Each unit of a hand-worn research device needs a place for its serial number, so that the lab can match it to its stored settings.

- It goes on the outer side wall of a black nylon body, just behind the wall's rim.
- The wall is clear for about 47 mm lengthwise. Across, it starts flat, then curves away by up to 0.3 mm within 6 mm of the rim.
- The number must be readable from arm's length, in characters about 3 mm high.
- Sleeves and fingers rub over it, and it may get damp with sweat.
- Units are numbered one at a time, 20 a year.

A number built into the body, raised or sunk, would be black on black and hard to read from arm's length, so this is a separate sticker. White PET film stands out on black nylon, and unlike paper it survives damp and rubbing.

At 0.2 mm thick, the film bends easily over the slight curve of the wall and leaves little edge for a sleeve to catch. It measures 46 × 5.5 mm. That uses nearly the whole clear length for the number, and gives 3 mm characters more than 1 mm of margin above and below.

The laser cuts the outline from self-adhesive sheet, so no punch is needed. The corners have a 0.5 mm radius, because a sharp corner lifts first. The face is left blank, ready for each unit's own number.

CAD program (OpenSCAD, mm):

```openscad
// Label.

$fn = 96;

CUT_CORNER = 0.5;
LABEL = [46, 5.5, 0.2];

module rounded_rectangle(size, r) {
    offset(r = r)
        square([size[0] - 2 * r, size[1] - 2 * r], center = true);
}

module label() {
    linear_extrude(height = LABEL[2])
        rounded_rectangle([LABEL[0], LABEL[1]], CUT_CORNER);
}

label();
```
